Two equal sides, turned to face each other, join the end plates of a carriage that shakes a rack through hot water, square to the sides, and that is lifted out by hand with the rack, 3.2 kg or 16 N per side. Measured from the tank's floor and the side's middle, the end plates stand 133 mm to each way, with upright edges from 40.5 to 223.5 mm up, the water stands at 178.5 mm, and a drive fork 50 mm wide is welded to the outside of one side from 192.5 to 219.5 mm up and pushes with 55 N. The tank's wall comes within 24.5 mm of the side's inner face, and as the carriage rises, the 10 mm end of a push rod, 209.5 mm up in the middle, passes 1.5 mm from its outer face; 2,000 sides are needed a year.

The side moves through the water like a paddle, so most of it has to be open. It is 1.5 mm stainless 304, laser cut, bent once, brushed and passivated. Two windows of 111 x 136 mm remove about three quarters of the area below the water line, which cuts drag and waves.

A bar 22 mm wide stays between the windows. It slides past the rod's end during lifting, where an open window could catch on it.

Above the windows a strip 33 mm high takes the fork. Flat, as a beam between the end plates, it would see 27.5 x 87 / 5.6 = 430 MPa where the hand slot leaves 15 mm of it, and yield. A lip bent outward to 20 mm sees 55 x 266 / 4 / 100 = 37 MPa even on its own, and stays 4.5 mm clear of the tank's wall.

The hand slot, 76 x 18 mm, lies 20 mm above the water and 78 mm off the middle, clear of the fork. With the sides turned to face each other, the two slots lie diagonally and the carriage lifts level. The bare steel there gets nearly as hot as the water, which can reach 100 °C, and would burn the fingers: the bath's instructions must have it cool below 45 °C before the carriage is lifted by hand.

The model, in build123d:

```python
"""Carriage side. An open frame below the water line. Its middle bar slides past the rod's end; the hand slots of the two sides lie diagonally. Here z = 0 is the bench, 63.5 below the tank's floor, and x = 0 is the side's inner face."""

from build123d import *

T = 1.5
FILL_Z = 242
CARRIAGE_L = 266
CARRIAGE_Z = 287
CARRIAGE_LIP = 20
RACK_Z = 164
RACK_DROP = 60
CUT = Mode.SUBTRACT


def folded(plane, points, length, t=T, r=None):
    """Sheet bent along the middle line through points, length / 2 to each side of plane."""
    with BuildPart() as sheet:
        with BuildSketch(plane):
            with BuildLine():
                FilletPolyline(*points, radius=(r or t) + t / 2)
            trace(line_width=t)
        extrude(amount=length / 2, both=True)
    return sheet.part


top, low, rail = CARRIAGE_Z - T / 2, RACK_Z - RACK_DROP, FILL_Z + 12
with BuildPart() as side:
    add(folded(Plane.XZ, [(T / 2, low), (T / 2, top), (CARRIAGE_LIP, top)], CARRIAGE_L))
    with BuildSketch(Plane.YZ):
        with Locations((0, rail)), GridLocations(CARRIAGE_L / 2, 0, 2, 1):
            RectangleRounded(CARRIAGE_L / 2 - 22, rail - low - 14, 8, align=(Align.CENTER, Align.MAX))
        with Locations((78, CARRIAGE_Z - 16)):
            RectangleRounded(76, 18, 6)
    extrude(amount=T, mode=CUT)

result = side.part
```
